- Closes the front of a robot's elbow and clamps the bearing in which the forearm rolls.
- Datum: the elbow's front face, 148 mm across, with a 108 mm register 5 mm deep.
- Sixteen M5 threads on a 59 mm radius, at 22, 42, 53, 64, 85, 110, 138 and 165° to each side of the zero line.
- Bearing outer ring: 100 mm across, 13 mm wide, standing on the register's floor. The ring must centre it and hold it down.
- A shaft seal 80 × 100 × 10 mm sits in front and runs on an 80 mm sleeve.
- The turning forearm, 102 mm across, begins 33 mm from the datum. Its pointer needs a zero mark beside it, on the zero line.
- Tilting moment: up to 660 N m.
- Spatter and dust outside, grease inside.
- Yearly need: 400.

Everything here is round and shares one axis, so it is turned from 6061 bar. Bearing seat and seal seat come true to each other that way.

A spigot, 108 mm outside and 100 mm inside, enters the register and centres the bearing. The clamping shoulder lies 8 mm from the datum, level with the bearing's front. The ring's flange stands 0.3 mm off the elbow, so the screws press on the bearing and not on the housing. Sealant fills the gap.

At 4 N m each M5 pulls about 4 kN, 64 kN in all. The moment adds about 4 × 660 / (16 × 0.118) = 1.4 kN to one screw, so the joint stays closed.

The outside tapers from 148 to 132.5 mm at 31 mm, which leaves 2 mm to the forearm. Screw heads are sunk. A shallow milled slot in the front face is the zero mark.

CAD program (build123d, mm):

```python
"""Nose ring."""

import math
from collections import namedtuple
from build123d import *

Bolts = namedtuple("Bolts", "points m length grip")  # places on the joint face, thread, screw length, thickness under the head
Mark = namedtuple("Mark", "plane angle radius depth")  # a slot that runs outward from the radius


def polar(radius, angle, about=(0, 0)):
    return about[0] + radius * math.cos(math.radians(angle)), about[1] + radius * math.sin(math.radians(angle))


def facing(way, x=0, y=0, z=0):
    """A plane through x, y, z that looks along a named axis."""
    normal = Vector(*(float(way[1] == axis) for axis in "XYZ")) * (1 if way[0] == "+" else -1)
    return Plane((x, y, z), (0, 1, 0) if way[1] == "X" else (1, 0, 0), normal)


CLEARANCE = {3: 3.4, 4: 4.5, 5: 5.5, 6: 6.6, 8: 9, 10: 11, 12: 13.5, 16: 18}
COUNTERBORE = {3: 6.5, 4: 8, 5: 10, 6: 11, 8: 15, 10: 18, 12: 20, 16: 34}
FIT = 0.04  # play of a pilot in its register
PRESS = 0.01  # interference of a bearing ring
LEAD = 0.5  # lead-in chamfer
MARK_WIDTH, MARK_LENGTH, MARK_DEEP = 25.4 * 3 / 16, 20, 0.8  # the two zero marks of an axis stand in line at 0 degrees
ROLL_FLANGE = 90
BEARINGS = {"6800": (10, 19, 5), "6900": (10, 22, 6), "6000": (10, 26, 8), "6810": (50, 65, 7), "6814": (70, 90, 10), "7013": (70, 100, 13)}
J4_SEAL = (80, 100, 10)
NOSE = 156
NOSE_END = 187
NOSE_D = 148
NOSE_SLOPE = 0.25
NOSE_REGISTER = 108
J4_BEARING_SEAT = facing("+X", 151)
J4_BEARING_DEEP = NOSE - J4_BEARING_SEAT.origin.X
NOSE_GAP = 0.3  # left open under the nose ring and filled by liquid gasket, so that its screws, at 4 N m, clamp the bearing's outer ring with 64 kN
NOSE_BOLTS = Bolts([polar(59, 180 + side * a) for side in (-1, 1) for a in (22, 42, 53, 64, 85, 110, 138, 165)], 5, 35, 25)
NOSE_MARK = Mark(facing("+Z", z=NOSE_END - NOSE), 180, 56, MARK_DEEP)
UP = (Align.CENTER, Align.CENTER, Align.MIN)
CUT = Mode.SUBTRACT
CENTRE = [(0, 0)]


def stub(plane, d, height, points=CENTRE, taper=0, mode=Mode.ADD):
    """Round bosses that stand on the plane."""
    with Locations(*(plane.location * Pos(*p) for p in points)):
        if taper:
            Cone(d / 2, d / 2 - height * math.tan(math.radians(taper)), height, align=UP, mode=mode)
        else:
            Cylinder(d / 2, height, align=UP, mode=mode)


def mark_line(mark):
    return [polar(mark.radius + MARK_WIDTH / 2 + run, mark.angle) for run in (MARK_LENGTH, 0)]


def slotted(plane, line, width, depth):
    raised(plane, pod([(at, width / 2) for at in line]), -depth, mode=CUT)


def marked(mark):
    slotted(mark.plane, mark_line(mark), MARK_WIDTH, mark.depth)


def cleared(plane, bolts, sink=0, d=0):
    """The clearance holes above a joint face, counterbored by sink."""
    stub(plane, CLEARANCE[bolts.m], bolts.grip, bolts.points, mode=CUT)
    if sink:
        stub(plane.offset(bolts.grip), d or COUNTERBORE[bolts.m], sink, bolts.points, mode=CUT)


def broken(profile):
    """The corners (radius, height) of a section; a third number chamfers that corner."""
    points = []
    for before, (r, z, *edge), after in zip(profile[-1:] + profile[:-1], profile, profile[1:] + profile[:1]):
        for other in (before, after) if edge else ():
            share = edge[0] / math.dist((r, z), other[:2])
            points.append((r + (other[0] - r) * share, z + (other[1] - z) * share))
        points += [] if edge else [(r, z)]
    return points


def turned(profile, plane=Plane.XY, mode=Mode.ADD):
    with BuildSketch(Plane(plane.origin, plane.x_dir, -plane.y_dir)) as section:
        with BuildLine():
            Polyline(*broken(profile), close=True)
        make_face()
    revolve(section.sketch, Axis(plane.origin, plane.z_dir), mode=mode)


def raised(plane, outline, height, taper=0, mode=Mode.ADD):
    """An outline laid on the plane and drawn up along it, or down if the height is negative."""
    face = plane * outline
    face = face if face.normal_at().dot(plane.z_dir) * height > 0 else -face
    extrude(face, abs(height), taper=taper, mode=mode)


def pod(ends, inset=0, bow=None):
    """Two circles (centre, radius) joined by tangents, or by a full and a hollow arc of the radii bow."""
    (a, ra), (b, rb) = ((Vector(*centre), radius - inset) for centre, radius in ends)
    span, along = (b - a).length, (b - a).normalized()
    sides = []
    for hand, radius in zip((-1, 1), (bow[0] - inset, -bow[1] - inset) if bow else (0, 0)):
        if radius:
            opening = math.acos((span**2 + (radius - ra) ** 2 - (radius - rb) ** 2) / (2 * span * abs(radius - ra)))
            centre = a + along.rotate(Axis.Z, math.degrees(opening)) * abs(radius - ra)
            sides.append([centre + (p - centre).normalized() * abs(radius) for p in (a, (a + b) / 2, b)])
        else:
            out = along.rotate(Axis.Z, hand * math.degrees(math.acos((ra - rb) / span)))
            sides.append([a + out * ra, b + out * rb])
    with BuildSketch() as outline:
        with BuildLine():
            for points in (sides[0], (sides[0][-1], b + along * rb, sides[1][-1]), sides[1][::-1], (sides[1][0], a - along * ra, sides[0][0])):
                (ThreePointArc if len(points) == 3 else Line)(*points)
        make_face()
    return outline.face()


def nose_radius(x):
    return NOSE_D / 2 + (NOSE - x) * NOSE_SLOPE


NOSE_RING, (J4_JOURNAL, J4_RACE, J4_RACE_WIDTH) = NOSE_END - NOSE, BEARINGS["7013"]
RACE_SHOULDER = (ROLL_FLANGE / 2 + 1, J4_RACE_WIDTH - J4_BEARING_DEEP)
NOSE_RING_PROFILE = [
    *(((J4_RACE - PRESS) / 2, 0.5 - J4_BEARING_DEEP, LEAD), ((NOSE_REGISTER - FIT) / 2, 0.5 - J4_BEARING_DEEP, LEAD), ((NOSE_REGISTER - FIT) / 2, NOSE_GAP)),  # spigot
    *((NOSE_D / 2, NOSE_GAP), (NOSE_D / 2, 6), (nose_radius(NOSE_END), NOSE_RING, 1)),
    *((J4_SEAL[1] / 2, NOSE_RING, LEAD), (J4_SEAL[1] / 2, NOSE_RING - J4_SEAL[2]), (RACE_SHOULDER[0], NOSE_RING - J4_SEAL[2])),  # seal's seat
    *(RACE_SHOULDER, ((J4_RACE - PRESS) / 2, RACE_SHOULDER[1])),  # clamps the crossed roller bearing against the elbow
]

with BuildPart() as ring:
    turned(NOSE_RING_PROFILE)
    cleared(Plane.XY, NOSE_BOLTS, 10)
    marked(NOSE_MARK)

result = ring.part
```
